A small upwind turbine has six of these on a rotor 1,210 mm across. Positions are in mm from the shaft's axis and from the hub's seat plane.

- Work: 415 W together in 12 m/s at about 750 rpm; self-starting at 4 m/s.
- Hub seat: a round-nosed wedge from radius 25, 5 deep, 24.3 wide at 36, widening 10 degrees a side, and 30 from radius 59 to the rim at 66. Two pegs, 16 at the foot, 4.5 high, tapering 3 degrees a side, stand at radii 36 and 56.5, with M6 nuts behind. A 5 mm key stands at radius 46, 15 toward the trailing edge.
- Nose cone: 137 across, open 45 wide at the seat plane and 36 wide 27 ahead.
- Mast: 48 across, its axis 135 behind the seat plane; the shaft tilts 4 degrees nose up. Tips clear it by 150 at rest.
- Loads: 1,250 N outward at 1,460 rpm; 72 N storm thrust at radius 280.
- Sun, rain, frost.
- 120,000 a year.

At 120,000 a year a twisted blade has to leave a mould finished. I use PA6-GF30, in a pigmented, UV-stabilised grade for the sun, and drill only the bolt holes.

The chord falls from 75 mm at radius 220 to 34 at the tip, and the pitch from 8 to 2 degrees, because the slower inner part meets the air more steeply. The aerofoil is at most about 6 mm thick there, to cool quickly in the mould.

The root, which carries the bending, is 20 mm thick, cored to avoid slow-cooling lumps, and runs on behind the aerofoil as three 3.2 mm ribs to radius 260. I estimate 44 MPa at 1,460 rpm, still to be tested; the moist material breaks at about 100.

Two tapered sockets fit the hub's pegs and take the pull: 625 N each over 15.8 × 4 mm is 10 MPa.

The blade leans about 40 mm forward to its tip. That raises the mast clearance from 153 mm to about 190.

The part in build123d (millimetres):

```python
"""Blade."""

import math
from build123d import *

EDGE = 0.5  # chamfer at the mouths of the peg sockets, and a small margin elsewhere
CAST_BLEND = 1
MOULD_DRAFT = 1
LEAST_DRAFT = 0.55
OVERRUN = 10  # how far the channels' cutter runs on past the end of the ribs
ROOT_FROM, BLADE_LENGTH = 25, 580
TIP_R = ROOT_FROM + BLADE_LENGTH
BLADE_ROWS = [  # radius, leading edge y, trailing edge y, leading edge z, pitch, thickness; no thicker than the mould can cool
    (ROOT_FROM - 2, 53.5, -73.5, -28.5, 21, 5), (80, 50, -61, -30, 18.5, 5.2), (130, 46, -50, -31, 15, 5.6), (220, 38, -37.5, -32.5, 8, 5.8),
    (330, 29.5, -28.5, -35.5, 4, 5.8), (460, 22, -22.5, -39.5, 2.5, 4.8), (TIP_R, 17, -17, -44, 2, 3.5)]
CAMBER, TRAILING_T, TIP_CORNER = 0.06, 1, 7
SECTIONS, CHORD_STEPS = 20, 12
WING_R, WING_FROM, WING_BLEND = 70, 50, 8  # the leading edge wraps round the nose cone, and both wings sweep into the root
HEEL_FROM, HEEL_R, HEEL_CORNER = (61.5, -21), 86, 22  # the trailing edge sweeps in to the root
ROOT_TO, ROOT_W, ROOT_T, ROOT_FLARE, ROOT_NOSE = 71, 20, 20, 10, 10  # the wedge in the hub's seat
ROOT_PITCH, SWELL_W, SWELL_TO, SWELL_KNEE = 6, 20, 190, 0.4  # the aerofoil swells forward, and its skin runs on unbroken as the root's front face
ROOT_WALL, ROOT_EDGE, ROOT_PARTING_Z = 3, 0.8, -16
ROOT_POCKET, POCKET_FLOOR, POCKET_CORNER = [(46.2, 5.2), (52, 11.8), (41, 9.8)], 3.5, 1.3  # a pair between the bolts, where the moment is small
ROOT_PIN_AT, ROOT_PIN_D, ROOT_PIN_DEPTH = (56, 12), 3, 8  # from the outer bolt on, the root is cored only from behind, where it is pressed
CHANNEL_FROM, CHANNEL_END = (68.2, 64.5), [(66.3, 7.2), (61.2, 10.8), (60.7, 13.8)]  # the channels between the ribs begin round the outer bolt
SPAR_W, ROOT_RIB_T, ROOT_RIB_FROM, ROOT_RIB_TO = 38, 3.2, 90, 260  # the root runs out behind the aerofoil as three ribs
BLADE_BOLT_R, BOLT_HOLE, BOLT_SINK_D, OUTER_SINK_W, WASHER_Z, SINK_BLEND = (36, 56.5), 6.6, 19, 20.5, -9.5, 0.3
PEG_D, PEG_H = 16, 4.5  # the bolts draw each blade home on two tapered pegs, without play: these space the blades and take their pull off the bolts
SEAT_KEY_AT, SEAT_KEY_D = (46, -15), 5  # a key in one wall of the seat keeps a blade from going in back to front
SEAT_DEPTH = 5
POCKET_DRAFT = 3
SEAT_BLEND = 0.6
FLIP = Rot(180, 0, 0)
DOWN = (Align.CENTER, Align.CENTER, Align.MAX)


def tan(degrees):
    return math.tan(math.radians(degrees))


def row_at(rows, x):
    """The row at x, on smooth curves through the given rows that never overshoot them."""
    rates = [[(v - u) / (b[0] - a[0]) for u, v in zip(a, b)] for a, b in zip(rows, rows[1:])]
    slopes = [rates[0], *([2 * p * q / (p + q) if p * q > 0 else 0 for p, q in zip(a, b)] for a, b in zip(rates, rates[1:])), rates[-1]]
    k = sum(row[0] < x for row in rows[1:-1])
    h = rows[k + 1][0] - rows[k][0]
    t = (x - rows[k][0]) / h
    return [(1 + 2 * t) * (1 - t) ** 2 * a + t * (1 - t) ** 2 * h * p + t * t * (3 - 2 * t) * b + t * t * (t - 1) * h * q
            for a, b, p, q in zip(rows[k], rows[k + 1], slopes[k], slopes[k + 1])]


def sharp(sketch):
    """The corners of a sketch at which its outline kinks."""
    ends, corners = [(tuple(edge @ end), edge % end) for edge in sketch.edges() for end in (0, 1)], []
    for corner in sketch.vertices():
        a, b = (way for place, way in ends if math.dist(place, tuple(corner)) < 1e-4)
        if a.cross(b).length > 0.05:
            corners.append(corner)
    return corners


def ease(share):
    """Falls smoothly from 1 to 0 as share goes from 0 to 1."""
    return (1 + math.cos(math.pi * min(max(share, 0), 1))) / 2


def blade_rows():
    """The sections of the blade, closer together toward the root."""
    first = BLADE_ROWS[0][0]
    return [row_at(BLADE_ROWS, first + (TIP_R - first) * (k / SECTIONS + 2 * (k / SECTIONS) ** 2) / 3) for k in range(SECTIONS + 1)]


def aerofoil(row):
    """Upwind and downwind points of a cambered four-digit section, from the leading edge aft."""
    radius, lead, trail, lead_z, pitch, thick = row
    swell, sides = ease((radius - ROOT_TO) / (SWELL_TO - ROOT_TO)), ([], [])
    for k in range(CHORD_STEPS + 1):
        s = 1 - math.cos(k * math.pi / 2 / CHORD_STEPS)
        half = 5 * (thick - 0.3 * TRAILING_T) * (0.2969 * s ** 0.5 - 0.126 * s - 0.3516 * s ** 2 + 0.2843 * s ** 3 - 0.1036 * s ** 4) + s * TRAILING_T / 2
        y, chord = lead + s * (trail - lead), lead - trail
        plain = lead_z + s * chord * (tan(pitch) + 4 * CAMBER * (1 - s))
        edge, edge_z = (lead, lead_z) if y > 0 else (-trail, lead_z + chord * tan(pitch))
        out = max((abs(y) - SWELL_W / 2) / (edge - SWELL_W / 2), 0)
        wing = (math.hypot(out, SWELL_KNEE) - SWELL_KNEE) / (math.hypot(1, SWELL_KNEE) - SWELL_KNEE)
        at_root = (1 - wing) * (half - ROOT_T - y * tan(ROOT_PITCH)) + wing * edge_z
        for points, way in zip(sides, (-1, 1)):
            points.append(Vector(radius, y, plain + swell * (at_root - plain) + way * half))
    return sides


def root_plan(grow=0, to=ROOT_TO):
    """The wedge of a blade's root, or of its seat."""
    near, start = ROOT_W / 2 + grow, ROOT_FROM - grow
    far = near + (to - start) * tan(ROOT_FLARE)
    with BuildSketch() as sketch:
        Polygon((start, -near), (to, -far), (to, far), (start, near), align=None)
        fillet(sketch.vertices().group_by(Axis.X)[0], ROOT_NOSE + grow)
    return sketch.sketch


def wing_gap(grow=0):
    """What a blade leaves free for hub and nose cone: the root's wedge sweeps into both wings without a corner."""
    wedge = root_plan(grow, 2 * WING_R)
    with BuildSketch() as sketch:
        Circle(WING_R - grow)
        add(wedge, mode=Mode.SUBTRACT)
        fillet(sharp(sketch), WING_BLEND - grow)
        split(bisect_by=Plane.YZ)
    return sketch.sketch


def root_flank():
    """The steel that shapes the root's flank, drafted behind the parting."""
    back = ROOT_T / 2
    gap = wing_gap(-back * tan(MOULD_DRAFT))
    with BuildPart() as part:
        with BuildSketch(Pos(0, 0, back) * FLIP):
            add(gap)
        extrude(amount=back - ROOT_PARTING_Z, taper=MOULD_DRAFT)
        extrude(part.faces().sort_by(Axis.Z)[0], amount=ROOT_T)
    return part.part


def root_hollows():
    """From the front: a recess for each bolt's washer, and two cored pockets between them."""
    mouth = -ROOT_T - ROOT_WALL
    lean = (WASHER_Z - mouth) * tan(MOULD_DRAFT)
    with BuildSketch() as outline:
        Polygon(*ROOT_POCKET, align=None)
        fillet(outline.vertices(), POCKET_CORNER)
    core = pocket(outline.sketch, mouth, -POCKET_FLOOR - mouth, ROOT_EDGE, LEAST_DRAFT)
    sinks = Circle(BOLT_SINK_D / 2 + lean), SlotOverall(OUTER_SINK_W + 2 * lean, BOLT_SINK_D + 2 * lean, rotation=90)
    recesses = [Pos(radius, 0) * pocket(sink, mouth, WASHER_Z - mouth, SINK_BLEND, MOULD_DRAFT) for radius, sink in zip(BLADE_BOLT_R, sinks)]
    with BuildPart() as part:
        add(core)
        mirror(about=Plane.XZ)
        add(recesses)
    return part.part


def root_scoops():
    """From behind: sockets for the hub's pegs, a cored hole on each side of the outer one, and a notch for the key."""
    pin = Pos(ROOT_PIN_AT) * pocket(Circle(ROOT_PIN_D / 2), 0, -ROOT_PIN_DEPTH, CAST_BLEND, MOULD_DRAFT)
    notch = pocket(Circle(SEAT_KEY_D / 2 + SEAT_BLEND), 0, -SEAT_DEPTH - EDGE, SEAT_BLEND)
    with BuildPart() as part:
        add(pin)
        mirror(about=Plane.XZ)
        with Locations(*[(radius, 0) for radius in BLADE_BOLT_R]):
            Cone(PEG_D / 2 - PEG_H * tan(POCKET_DRAFT), PEG_D / 2, PEG_H, align=DOWN)
            Cone(PEG_D / 2 - EDGE, PEG_D / 2 + EDGE, 2 * EDGE, align=DOWN)
        with Locations(SEAT_KEY_AT):
            add(notch)
    return part.part


def upwind_side(rows, half_width, front):
    """All that lies upwind of the blade's mean surface."""
    sections = []
    for row in rows:
        line = [(a + b) / 2 for a, b in zip(*aerofoil(row))]
        lead, trail = line[0] + Vector(0, EDGE, 0), line[-1] + (line[-1] - line[-2]).normalized() * EDGE
        line = [lead, *line[2:-1], trail]
        rim = [trail, *[Vector(lead.X, y, z) for y, z in ((-half_width, trail.Z), (-half_width, front), (half_width, front), (half_width, lead.Z))], lead]
        mean = Edge.make_spline(line, parameters=[(lead.Y - p.Y) / (lead.Y - trail.Y) for p in line])
        sections.append(Wire([mean, *[Edge.make_line(a, b) for a, b in zip(rim, rim[1:])]]))
    return Solid.make_loft(sections)


def mean_z(row, y):
    """The height of a section's mean line at y."""
    line = [(a + b) / 2 for a, b in zip(*aerofoil(row))]
    return row_at([(p.Y, p.Z) for p in line[::-1]], y)[1]


def blade_spar():
    """The block from which the root is shaped, and the three ribs that carry it on behind the aerofoil."""
    half, last, start = SPAR_W / 2 + 1, row_at(BLADE_ROWS, ROOT_RIB_TO), ROOT_FROM - 1
    ahead, near, far = upwind_side(blade_rows(), 2 * WING_R, -4 * ROOT_T), ROOT_RIB_T / 2, SPAR_W / 2 - ROOT_RIB_T
    ramp = [(ROOT_RIB_FROM, EDGE, EDGE), (ROOT_RIB_TO + 1, mean_z(last, -half), mean_z(last, half))]
    behind = Solid.make_loft([Wire.make_polygon([(x, -half, a), (x, half, b), (x, half, ROOT_T), (x, -half, ROOT_T)]) for x, a, b in ramp], ruled=True)
    with BuildPart() as part:
        with BuildSketch(), Locations((start, 0)):
            Rectangle(ROOT_RIB_TO - start, SPAR_W, align=(Align.MIN, Align.CENTER))
        extrude(amount=-2 * ROOT_T, taper=-MOULD_DRAFT)
        with BuildSketch(FLIP) as channels:
            Polygon((CHANNEL_FROM[0], near), (ROOT_RIB_TO + OVERRUN, near), (ROOT_RIB_TO + OVERRUN, far), (CHANNEL_FROM[1], far), *CHANNEL_END[::-1], align=None)
            fillet(channels.vertices(), POCKET_CORNER)
            mirror(about=Plane.XZ)
        extrude(amount=2 * ROOT_T, taper=LEAST_DRAFT, mode=Mode.SUBTRACT)
        for cutter in (ahead, behind):
            add(cutter, mode=Mode.SUBTRACT)
    return part.part


def blade_plan():
    """The blade as the wind sees it: its heel is swept in, and its tip is rounded."""
    _, lead, trail, *_ = BLADE_ROWS[-1]
    shoulder, heel = TIP_R - 2 * TIP_CORNER, [(r, row_at(BLADE_ROWS, r)[2] + trim) for r, trim in ((HEEL_R, 0.4), (HEEL_R + 2 * HEEL_CORNER, -1.5))]
    with BuildSketch() as sketch:
        Polygon((0, HEEL_FROM[1]), HEEL_FROM, *heel, (shoulder, trail - 1), (TIP_R - 0.1, trail - 0.2), (TIP_R - 0.1, lead + 0.2),
                (shoulder, lead + 1), (WING_FROM, 2 * WING_R), (WING_FROM, SPAR_W), (0, SPAR_W), align=None)
        fillet(sketch.vertices().group_by(Axis.X)[-1], TIP_CORNER)
        fillet(sketch.vertices().sort_by(Axis.Y)[0], HEEL_CORNER)
    return sketch.sketch


def blade_moulding():
    """The blade as moulded: the floors under its washers are whole, so that no knit line runs from bolt to bolt."""
    sections = []
    for row in blade_rows():
        upwind, downwind = aerofoil(row)
        skin = Edge.make_spline(upwind[:0:-1] + downwind, parameters=list(range(2 * CHORD_STEPS + 1)))
        sections.append(Wire([skin, Edge.make_line(downwind[-1], upwind[-1])]))
    plan, spar, flank, hollows, scoops = blade_plan(), blade_spar(), root_flank(), root_hollows(), root_scoops()
    with BuildPart() as part:
        add(Solid.make_loft(sections))
        extrude(plan, amount=WING_R, both=True, mode=Mode.INTERSECT)
        add(spar)
        add(flank, mode=Mode.SUBTRACT)
        seat = part.faces().filter_by(Plane.XY).sort_by(SortBy.AREA)[-1]
        fillet([edge for edge in seat.edges() if flank.distance_to(edge @ 0.5) < EDGE], ROOT_EDGE)
        add(hollows, mode=Mode.SUBTRACT)
        add(scoops, mode=Mode.SUBTRACT)
    return part.part


def pocket(outline, z, depth, blend, draft=POCKET_DRAFT):
    """The steel that cores a pocket from its mouth at z: drafted, and rounded at the floor."""
    with BuildPart() as part:
        with BuildSketch(Plane.XY.offset(z)):
            add(outline)
        extrude(amount=depth, taper=draft)
        fillet(part.faces().group_by(Axis.Z)[-1 if depth > 0 else 0].edges(), blend)
    return part.part


moulding = blade_moulding()
with BuildPart() as part:
    add(moulding)
    with Locations(*[(radius, 0) for radius in BLADE_BOLT_R]):
        Hole(BOLT_HOLE / 2, ROOT_T)

result = part.part
```
